A robot servo delivers 3.43 N·m at stall through this shaft, with 137 N of side force on its end. Measured inward from the horn seat, it runs in a 6 mm bore bearing from 0.8 to 4.3 mm (inner ring 7.6 mm across) and a 4 mm bore bearing from 14.1 to 18.1 mm (inner ring 5.9 mm), and is driven at 17:9 reduction by an 18-tooth, module 0.5 pinion (shift +0.2), 13 mm away, lying from 7.55 to 11.3 mm. Other wheels come within 3.53 mm of the axis between 4.55 and 7.55 mm, and within 2.62 mm between 12.9 and 13.7 mm. The front cover has a 6.2 mm hole for the shaft and, round it in the horn seat, a recess 0.3 mm deep. Outside, a horn needs a 25-tooth spline, 5.9 mm across and 3.7 mm high, with an M3 screw; the inner end takes an M2.5 stud 3.6 mm long. The shop's finest hob is module 0.3, and 5,000 are made a year in dry indoor air.

Gear and shaft are one piece, since a joint between them would have to carry the full stall torque. It is turned from 16MnCr5 bar, hobbed, case-hardened and ground on both journals.

The ratio gives 34 teeth. Each stall puts 3.43 / 0.0085 = 404 N on them, over a face of 3.4 mm.

The spline is too fine for the hob, so it is broached. The broach runs out in a round groove, 1 mm wide and 5 mm across, hidden inside the front bearing and cover. Round the M3 thread this is the weakest section in torsion, at 161 MPa.

The neighbouring wheels limit the shoulders. At 6.7 and 4.8 mm across they clear the tips by 0.18 and 0.22 mm, and touch only the bearings' inner rings. Fillets of 0.5 mm join them to the gear. The exposed spline is nickel-plated against rust.

The model, in CadQuery:

```python
"""Output shaft. Z runs along its axis toward the spline; z = 0 lies 14.4 mm inward from the horn seat."""

import math
import cadquery as cq

SEAT = 14.4
EDGE = 0.2
RECESS_DEEP = 0.3
M25, M3 = 2.5, 3
PITCH = {M25: 0.45, M3: 0.5}
PRESSURE_ANGLE = 20
GEAR_MODULE, GEAR_TEETH, GEAR_SHIFT, GEAR_THINNED = 0.5, 34, -0.2, 0.025
TIP_R = GEAR_MODULE * (GEAR_TEETH / 2 + 1 + GEAR_SHIFT)
ROOT_R = TIP_R - 2.25 * GEAR_MODULE
SHAFT_FLOAT = 0.1
BREAK = 0.1  # chamfer on teeth and small bores
SPLINE_TEETH, SPLINE_D, SPLINE_ROOT, SPLINE_LAND = 25, 5.9, 5.1, 0.12
SPLINE_TIP, SPLINE_END, SPLINE_CHAMFER = 18.1, SEAT - RECESS_DEEP, 0.4
RUN_OUT_D, RUN_OUT_W = 5, 1  # a round groove behind the spline, inside the cover, where the broach runs out
RUN_OUT_LEVEL = SPLINE_END - RUN_OUT_W / 2
HORN_THREAD, HORN_DRILL, HORN_SINK = 6, 9.5, 3.7
FRONT_BEARING_BORE, FRONT_BEARING_LEVEL = 6, 10.1  # narrow 686
REAR_BEARING_BORE, REAR_BEARING_WIDTH, REAR_BEARING_LEVEL = 4, 4, -3.7  # narrow 694
FRONT_SHOULDER, REAR_SHOULDER = 6.7, 4.8
OUTPUT_LEVEL, OUTPUT_FACE, SHOULDER_R = 3.15, 3.4, 0.5
TAIL_LEVEL, TAIL_THREAD, TAIL_DRILL = -3.8, 4.2, 5  # the inner end, tapped M2.5 for the magnet holder


def hole(d, start, end, thread, size, mouth):
    """A hole from one level to another, with a thread of that size and length, and a chamfer at its mouth."""
    way, first = math.copysign(1, end - start), size / 2
    points = [(0, 0), (first + mouth, 0), (first, mouth), (first, thread), (d / 2, thread)]
    points += [(d / 2, abs(end - start)), (0, abs(end - start))]
    return turned([(r, start + way * z) for r, z in points])


def turned(points):
    """A turned piece, from the (radius, z) points of half its section."""
    return cq.Workplane("XZ").polyline(points).close().revolve(360, (0, 0, 0), (0, 1, 0))


def half_tooth(r):
    """Half the angle that an involute tooth takes at radius r."""
    pressure, pitch_r = math.radians(PRESSURE_ANGLE), GEAR_MODULE * GEAR_TEETH / 2
    roll = math.acos(min(pitch_r * math.cos(pressure) / r, 1))
    thick = GEAR_MODULE * (math.pi / 2 + 2 * GEAR_SHIFT * math.tan(pressure)) - GEAR_THINNED
    return thick / 2 / pitch_r + math.tan(pressure) - pressure - math.tan(roll) + roll


def polar(r, angle):
    return (r * math.cos(angle), r * math.sin(angle))


def shaft_front():
    """Turned outline of the output shaft from the spline's tip to the gear."""
    spline, journal, shoulder = SPLINE_D / 2, FRONT_BEARING_BORE / 2, FRONT_SHOULDER / 2
    seat, face, lead = FRONT_BEARING_LEVEL - SHAFT_FLOAT, OUTPUT_LEVEL + OUTPUT_FACE, SPLINE_END - RUN_OUT_W
    return [(spline - SPLINE_CHAMFER, SPLINE_TIP), (spline, SPLINE_TIP - SPLINE_CHAMFER), (spline, lead + BREAK), (journal, lead - BREAK),
            (journal, seat), (shoulder, seat), (shoulder, face), (TIP_R - BREAK, face), (TIP_R, face - BREAK)]


def shaft_rear():
    """The same from the magnet's end to the gear."""
    journal, shoulder = REAR_BEARING_BORE / 2, REAR_SHOULDER / 2
    seat = REAR_BEARING_LEVEL + REAR_BEARING_WIDTH
    return [(journal - EDGE, TAIL_LEVEL), (journal, TAIL_LEVEL + EDGE), (journal, seat), (shoulder, seat), (shoulder, OUTPUT_LEVEL),
            (TIP_R - BREAK, OUTPUT_LEVEL), (TIP_R, OUTPUT_LEVEL + BREAK)]


def gaps():
    """What the hob takes out, with one tooth left on +X."""
    step = 2 * math.pi / GEAR_TEETH
    base = GEAR_MODULE * GEAR_TEETH / 2 * math.cos(math.radians(PRESSURE_ANGLE))
    middle = (base + TIP_R) / 2
    base_a, middle_a, tip_a = (half_tooth(r) for r in (base, middle, TIP_R))
    plan = cq.Workplane("XY", origin=(0, 0, OUTPUT_LEVEL)).circle(TIP_R + 1)
    for k in range(GEAR_TEETH):
        a = k * step
        before = polar(ROOT_R, a - base_a)
        plan = plan.lineTo(*before) if k else plan.moveTo(*before)
        plan = (
            plan.lineTo(*polar(base, a - base_a))
            .threePointArc(polar(middle, a - middle_a), polar(TIP_R, a - tip_a))
            .lineTo(*polar(TIP_R, a + tip_a))
            .threePointArc(polar(middle, a + middle_a), polar(base, a + base_a))
            .lineTo(*polar(ROOT_R, a + base_a))
        )
    return plan.close().extrude(OUTPUT_FACE)


def spline_points():
    flank = [(r, SPLINE_LAND / 2 / r) for r in (SPLINE_D / 2, SPLINE_ROOT / 2)]
    (tip, crest), (root, gap), step = *flank, 2 * math.pi / SPLINE_TEETH
    return [polar(r, k * step + a) for k in range(SPLINE_TEETH) for r, a in ((tip, -crest), (tip, crest), (root, step / 2 - gap), (root, step / 2 + gap))]


def at_shoulder(edge):
    """Whether an edge is a corner between the gear's side and a shoulder."""
    return (
        edge.geomType() == "CIRCLE"
        and edge.radius() < ROOT_R
        and OUTPUT_LEVEL - 0.01 < edge.Center().z < OUTPUT_LEVEL + OUTPUT_FACE + 0.01
    )


run_out = (
    cq.Workplane("XZ")
    .moveTo((RUN_OUT_D + RUN_OUT_W) / 2, RUN_OUT_LEVEL)
    .circle(RUN_OUT_W / 2)
    .revolve(360, (0, 0, 0), (0, 1, 0))
)
spline_gaps = (
    cq.Workplane("XY", origin=(0, 0, RUN_OUT_LEVEL))
    .circle(SPLINE_D)
    .polyline(spline_points())
    .close()
    .extrude(SPLINE_TIP - RUN_OUT_LEVEL)
)

result = (
    turned([(0, SPLINE_TIP), *shaft_front(), *shaft_rear()[::-1], (0, TAIL_LEVEL)])
    .edges()
    .filter(at_shoulder)
    .fillet(SHOULDER_R)
    .cut(gaps())
    .cut(run_out)
    .cut(spline_gaps)
    .cut(hole(M3 - PITCH[M3], SPLINE_TIP, SPLINE_TIP - HORN_DRILL, HORN_THREAD, M3, (HORN_SINK - M3) / 2))
    .cut(hole(M25 - PITCH[M25], TAIL_LEVEL, TAIL_LEVEL + TAIL_DRILL, TAIL_THREAD, M25, BREAK))
)
```
